Air distributor of a vacuum gripper: one valve feeds three ejector nozzles, one a release duct. Datum: front face x = 0, middle nozzle y = 0, underside z = 0; mm.
- Front: nozzle spigots Ø10.9, 6 long, at y 0 and ±20, z 11, 1.3 throats. Release duct Ø4 at (-33, 11), sealed by a 5 x 1.5 O-ring. Supply fitting G1/8, 7 bar.
- Three M4 x 25 screws from behind hold the block at (y, z) = (±27.5, 21.5) and (-40.5, 5.5), against the nozzles' thrust of 200 N.
- Two vertical pistons at y -9 and -33: stem Ø8, head Ø20 and 7 thick, its underside 21 above the nose; stroke 3, ended by a cover with four M3 screws. The nose's rubber closes the valve. Air under the head opens it.
- Rear: a pilot valve for each piston, ports 3.8 apart vertically (supply, outlet, exhaust), M3 screws 9.7 apart.
- 200 a year.

Many crossing bores at 7 bar suit a block milled from 6061, in five set-ups. Each valve's cylinder, stem bore and seat are cut in one of them, so the piston runs true to its seat.

The block is 26 mm thick, which leaves 3 mm outside the Ø20 cylinders: 0.7 MPa x 10 / 3 = 2.3 MPa. It is 57 mm tall only over the valves and 27 mm beside them, to save weight.

Two 6.8 mm galleries run crosswise. The upper one brings supply air to both stem bores just above their seats. The lower one feeds the three nozzles with 36 mm², nine times their throats together. Each is drilled from one side and plugged.

Each pilot takes its supply from the stem bore and sends it up a 1.8 mm riser under the piston's head. Its exhaust leaves through the block's side. A 2.5 mm throttle tames the release air. The tie screws' heads are sunk 7 mm.

The model, in FreeCAD:

```python
"""Valve block."""

import FreeCAD as App
import Part
from FreeCAD import Vector
import math

CLEAR = {3: 3.4, 4: 4.5, 5: 5.5, 6: 6.6}
LEAD_IN = 0.5
G18_D = 9.728
G18_CORE = 8.8
EJECTORS = (-20, 0, 20)
EJECTOR_Z = 11
TIE_SCREWS, TIE_RECESS, TIE_RECESS_D = [(-27.5, 21.5), (27.5, 21.5), (-40.5, 5.5)], 7, 8  # above and below the nozzles' thrust of 200 N
SPIGOT_D = 11
SPIGOT_L = 6.5
FEED_D = 5
BLOCK_T, BLOCK_FROM, TOWER_TO, BLOCK_TO, BLOCK_LOW, BLOCK_FILLET = 26, -46, 4, 34, 27, 7
VALVE_X, SUCTION_Y, BLOW_Y = -BLOCK_T / 2, -9, -33
VALVES = (SUCTION_Y, BLOW_Y)
SEAT_Z, CYLINDER_Z, STEM_D, PISTON_D, STROKE = 26, 45, 8, 20, 3
OUTLET_D, THROTTLE_D = 4.5, 2.5
PISTON_H = 28
BLOCK_H = SEAT_Z + PISTON_H + STROKE
GALLERY_D = 6.8
GALLERY_THREAD = 7.9
SUPPLY_Z = 29.8
NOZZLE_GALLERY, SUPPLY_GALLERY = BLOCK_TO - EJECTORS[0] + 3, SUCTION_Y - BLOCK_FROM
INLET_Y = (SUCTION_Y + BLOW_Y) / 2
INLET_Z = 33
INLET_THREAD = 7.5
INLET_DEPTH = 15
SOCKET_DEPTH, PORT_SEAL_D, PORT_SEAL_DEPTH = SPIGOT_L + 0.5, 8.2, 1.15
PILOT_A, PILOT_PITCH, PILOT_PORT_D, PILOT_SPAN = 38.8, 3.8, 1.5, 9.7  # three-port flange of a 15 mm 3/2 solenoid valve, ISO 15218
PILOT_P, PILOT_R = PILOT_A - PILOT_PITCH, PILOT_A + PILOT_PITCH  # supply and exhaust, either side of the outlet
BLEED_AT, BLEED_L = 2.5, TOWER_TO - SUCTION_Y  # each exhaust port vents through the tower's side
PILOT_THREAD = 6
RISER_AT = 7
RISER_D = 1.8
COVER_THREAD = 8.5
COVER_SCREWS = [(x, y) for x in (-3.5, 3.5 - BLOCK_T) for y in (BLOCK_FROM + 3.5, TOWER_TO - 3.5)]
TAP_ROOM = 1.5


def rounded(corners):
    """A right-angled polygon of (y, z, corner radius)."""
    points = [Vector(0, y, z) for y, z, r in corners]
    arcs = []
    for i, (y, z, r) in enumerate(corners):
        p = points[i]
        u = (points[i - 1] - p).normalize()
        v = (points[(i + 1) % len(points)] - p).normalize()
        middle = p + (u + v) * (r * (1 - math.sqrt(0.5)))
        arcs.append((p + u * r, middle, p + v * r))
    edges = []
    for i, arc in enumerate(arcs):
        edges.append(Part.LineSegment(arcs[i - 1][2], arc[0]).toShape())
        edges.append(Part.Arc(*arc).toShape())
    return Part.Face(Part.Wire(edges))


def drilled(d, depth, mouth_d=None, mouth_depth=0):
    """A hole down from z = 0 that ends in the drill's point, with a thread or counterbore at its mouth."""
    hole = Part.makeCylinder(d / 2, depth, Vector(0, 0, -depth))
    hole = hole.fuse(Part.makeCone(0, d / 2, 0.3 * d, Vector(0, 0, -depth - 0.3 * d)))
    if mouth_d:
        hole = hole.fuse(Part.makeCylinder(mouth_d / 2, mouth_depth, Vector(0, 0, -mouth_depth)))
    return hole


def bored(d, depth):
    """A flat-bottomed bore down from z = 0, with a lead-in."""
    hole = Part.makeCylinder(d / 2, depth - LEAD_IN, Vector(0, 0, -depth))
    return hole.fuse(Part.makeCone(d / 2, d / 2 + LEAD_IN, LEAD_IN, Vector(0, 0, -LEAD_IN)))


def placed(hole, x, y, z, turn=App.Rotation()):
    """The hole with its mouth at (x, y, z)."""
    return hole.transformed(App.Placement(Vector(x, y, z), turn).toMatrix())


def block_outline():
    return rounded([(BLOCK_FROM, 0, 1), (BLOCK_TO, 0, 1), (BLOCK_TO, BLOCK_LOW, 1), (TOWER_TO, BLOCK_LOW, BLOCK_FILLET), (TOWER_TO, BLOCK_H, 0.5), (BLOCK_FROM, BLOCK_H, 0.5)])


front, back = App.Rotation(Vector(0, 1, 0), 90), App.Rotation(Vector(0, 1, 0), -90)
right, left = App.Rotation(Vector(1, 0, 0), -90), App.Rotation(Vector(1, 0, 0), 90)

block = block_outline().extrude(Vector(-BLOCK_T, 0, 0))
holes = []
for y in VALVES:
    # pilot cylinder
    holes.append(placed(bored(PISTON_D, BLOCK_H - CYLINDER_Z), VALVE_X, y, BLOCK_H))
    # stem bore, seat and outlet
    holes.append(placed(bored(STEM_D, CYLINDER_Z - SEAT_Z), VALVE_X, y, CYLINDER_Z))
    holes.append(placed(drilled(OUTLET_D, CYLINDER_Z - EJECTOR_Z + 1), VALVE_X, y, CYLINDER_Z))
    # pilot air rises under the piston's head
    holes.append(placed(drilled(RISER_D, CYLINDER_Z - PILOT_A + 1), VALVE_X - RISER_AT, y, CYLINDER_Z))
    holes.append(placed(drilled(PILOT_PORT_D + 0.5, BLOCK_T + VALVE_X - RISER_AT), -BLOCK_T, y, PILOT_A, back))
    for dy in (-PILOT_SPAN / 2, PILOT_SPAN / 2):
        holes.append(placed(drilled(2.5, PILOT_THREAD + TAP_ROOM, 3, PILOT_THREAD), -BLOCK_T, y + dy, PILOT_A, back))
    holes.append(placed(drilled(PILOT_PORT_D + 0.5, BLOCK_T + VALVE_X), -BLOCK_T, y, PILOT_P, back))
    holes.append(placed(drilled(PILOT_PORT_D + 0.5, BLEED_AT + 0.5), -BLOCK_T, y, PILOT_R, back))
for y, turn in ((TOWER_TO, right), (BLOCK_FROM, left)):
    holes.append(placed(drilled(RISER_D, BLEED_L), BLEED_AT - BLOCK_T, y, PILOT_R, turn))
for y in EJECTORS:  # sockets of the drive nozzles
    holes.append(placed(bored(SPIGOT_D, SOCKET_DEPTH), 0, y, EJECTOR_Z, front))
    holes.append(placed(drilled(FEED_D, -VALVE_X), 0, y, EJECTOR_Z, front))
# blow-off throttle
holes.append(placed(drilled(THROTTLE_D, 1 - VALVE_X, PORT_SEAL_D, PORT_SEAL_DEPTH), 0, BLOW_Y, EJECTOR_Z, front))
holes.append(placed(drilled(G18_CORE, INLET_DEPTH, G18_D, INLET_THREAD), 0, INLET_Y, INLET_Z, front))
# gallery to the three nozzles
holes.append(placed(drilled(GALLERY_D, NOZZLE_GALLERY, 8, GALLERY_THREAD), VALVE_X, BLOCK_TO, EJECTOR_Z, right))
# supply gallery to both valves
holes.append(placed(drilled(GALLERY_D, SUPPLY_GALLERY, 8, GALLERY_THREAD), VALVE_X, BLOCK_FROM, SUPPLY_Z, left))
for y, z in TIE_SCREWS:
    holes.append(Part.makeCylinder(CLEAR[4] / 2, BLOCK_T + 2, Vector(-BLOCK_T - 1, y, z), Vector(1, 0, 0)))
    holes.append(Part.makeCylinder(TIE_RECESS_D / 2, TIE_RECESS + 1, Vector(-BLOCK_T - 1, y, z), Vector(1, 0, 0)))
for x, y in COVER_SCREWS:
    holes.append(placed(drilled(2.5, COVER_THREAD + TAP_ROOM, 3, COVER_THREAD), x, y, BLOCK_H))

for hole in holes:
    block = block.cut(hole)

result = block.removeSplitter()
Part.show(result)
```
